- Closes the back of a vehicle's housing, where the electrics are, toward its load deck. Heights are from the floor, widths from the centre line, plus to the vehicle's right.
- Two 40 mm posts at ±320 mm and cross ties at 680 and 1,110 mm lie in one plane just inside it.
- The side covers leave an opening 780 mm wide.
- Top: a 4 mm panel, falling forward at 24°. Its upper face would meet the wall's outer face at 1,222 mm, but the panel ends 7 mm short of that line. A plate below it has M5 threads at ±90 and ±250 mm, 42 mm down the slope from the line.
- Foot: a cross tube between two rails, whose inner faces are at ±240 mm. M5 threads at 150 mm height, at -190, -110, 150 and 210 mm.
- Behind the wall, a pan 800 mm wide lies over the rails, its top at 196 mm height and its front edge 0.5 mm from the wall's outer face.
- Two sensors with M22 barrels and 58 mm heads, at ±358 mm and 917 mm height.
- 120 a year.

It is one large flat panel with one fold, so it is S235 sheet, laser-cut and bent. At 1.9 mm it would drum if it stood free. Posts and ties keep it from bending inward, but no screw holds it to them, and the screws at top and foot are 1,050 mm apart: as drawn, it can still drum outward and rattle on them. So it must be bonded to posts and ties with a bead of elastic adhesive when it is fitted.

It is 779 mm wide, half a millimetre short of the side covers on each side. At the top a 62 mm flange folds forward and down, parallel to the 24° slope. It lies between the top panel and the threaded plate, so the same four screws hold panel and wall and none shows on the back.

Below 196 mm the sheet narrows to a tongue 470 mm wide, 5 mm clear of each rail. The tongue reaches down to 135 mm and takes four screws into the cross tube, while the shoulders beside it end at the pan's height.

The sensors' 22.5 mm holes are cut with the outline. Their heads end 2.5 mm inside the sheet's edge.

CAD program (build123d, mm):

```python
"""Rear wall. Its origin is on the floor, under its outer face. A tongue reaches down between the rails; the flange lies under the top."""

from math import cos, radians, tan
from build123d import *

SHEET = 1.9
PANEL = 4
CLEAR = {3: 3.4, 4: 4.5, 5: 5.5, 6: 6.6, 8: 9, 10: 11, 12: 13.5}  # ISO 273
PANEL_HOLE = 22.5
SEAM = 0.5
HALF = 400
PAN_TOP = 196
WALL_X, WALL_TOP, SLOPE = 640, 1222, 24
NOSE_UPRIGHT = 440
NOSE_R = 1080
NOSE_LEAN = 24
RIM = 10
PANEL_HALF = HALF - RIM - SEAM
NOSE_KNEE = NOSE_UPRIGHT + NOSE_R * tan(radians(NOSE_LEAN / 2))
BROW_X = (WALL_TOP - NOSE_KNEE - WALL_X * tan(radians(SLOPE))) / (1 / tan(radians(NOSE_LEAN)) - tan(radians(SLOPE)))
BROW_Z = WALL_TOP - (WALL_X - BROW_X) * tan(radians(SLOPE))
TOP_LENGTH = (WALL_X - BROW_X) / cos(radians(SLOPE))
TOP = Location((BROW_X, 0, BROW_Z), (0, -SLOPE, 0))  # on the sloping top: x runs up it from the corner where it meets the housing's front
WALL_SENSOR_Y, WALL_SENSOR_Z = 358, 917
RIDGE_SCREWS = TOP_LENGTH - 42
PANEL_SCREW_YS = [-250, -90, 90, 250]
FRAME_TUBE = (50, 100, 4)
RAIL_Y = 265
RAIL_IN = RAIL_Y - FRAME_TUBE[0] / 2
WALL_SCREW_YS, WALL_SCREW_Z = [-190, -110, 150, 210], 150
SIDES = (-1, 1)
UP = (0, 0, 1)
AFT = (1, 0, 0)
RIGHT = (0, 1, 0)
HIGH = (Align.CENTER, Align.CENTER, Align.MAX)


def on(point, z_dir, x_dir=None):
    """A place at the point, with its z along z_dir."""
    return Location(Plane(point, x_dir=x_dir or (RIGHT if abs(z_dir[0]) > 0.99 else AFT), z_dir=z_dir))


def outline(corners, radii=()):
    """A polygon, rounded at the corners that have a radius."""
    turn = sum(a[0] * b[1] - a[1] * b[0] for a, b in zip(corners, [*corners[1:], corners[0]]))
    with BuildSketch(mode=Mode.PRIVATE) as shape:
        Polygon(*(corners if turn > 0 else corners[::-1]), align=None)
        for corner, radius in zip(corners, radii):
            if radius:
                fillet(shape.vertices().sort_by_distance((*corner, 0))[0], radius)
    return shape.sketch


def panel(x0, x1, y0, y1, radius=0):
    return outline([(x0, y0), (x1, y0), (x1, y1), (x0, y1)], radius if isinstance(radius, list) else [radius] * 4)


def beside(corners, distance):
    """The line that runs at a distance to the left of the one through the corners."""
    points = [Vector(c) for c in corners]
    normals = [Vector(a.Y - b.Y, b.X - a.X).normalized() for a, b in zip(points, points[1:])]
    return [tuple(p + (m + n) * (distance / (1 + m.dot(n))))[:2] for p, m, n in zip(points, [normals[0], *normals], [*normals, normals[-1]])]


def folded(corners, thickness, radii):
    """The section of a folded sheet that lies to the left of the corners; the radii are the inner ones."""
    left = [(Vector(b) - Vector(a)).cross(Vector(c) - Vector(b)).Z > 0 for a, b, c in zip(corners, corners[1:], corners[2:])]
    near = [r + thickness * turns for r, turns in zip(radii, left)]
    far = [r + thickness * (not turns) for r, turns in zip(radii, left)]
    return outline([*corners, *beside(corners, thickness)[::-1]], [0, *near, 0, 0, *far[::-1], 0])


def drill(points, diameter, depth, out=UP):
    with Locations(*[on(point, out) for point in points]):
        Cylinder(diameter / 2, depth, align=HIGH, mode=Mode.SUBTRACT)


def under_top(x, depth):
    """The height at x of the plane that lies so deep under the sloping top."""
    return WALL_TOP - (WALL_X - x) * tan(radians(SLOPE)) - depth / cos(radians(SLOPE))


end = TOP * Pos(RIDGE_SCREWS - 22, 0, -PANEL)
with BuildPart() as wall:
    extrude(Plane.XZ * folded([(0, WALL_SCREW_Z - 15), (0, under_top(WALL_X, PANEL)), (end.position.X - WALL_X, end.position.Z)], SHEET, [2.5]), PANEL_HALF, both=True)
    for side in SIDES:
        extrude(Plane.YZ * panel(*sorted((side * (RAIL_IN - 5), side * HALF)), 0, PAN_TOP), -SHEET, mode=Mode.SUBTRACT)
    drill([(0, y, WALL_SCREW_Z) for y in WALL_SCREW_YS], CLEAR[5], SHEET, AFT)
    drill([(0, side * WALL_SENSOR_Y, WALL_SENSOR_Z) for side in SIDES], PANEL_HOLE, SHEET, AFT)
    with Locations([Pos(-WALL_X, 0, 0) * TOP * Pos(RIDGE_SCREWS, y, -PANEL) for y in PANEL_SCREW_YS]):
        Hole(CLEAR[6] / 2, 2 * SHEET)

result = wall.part
```
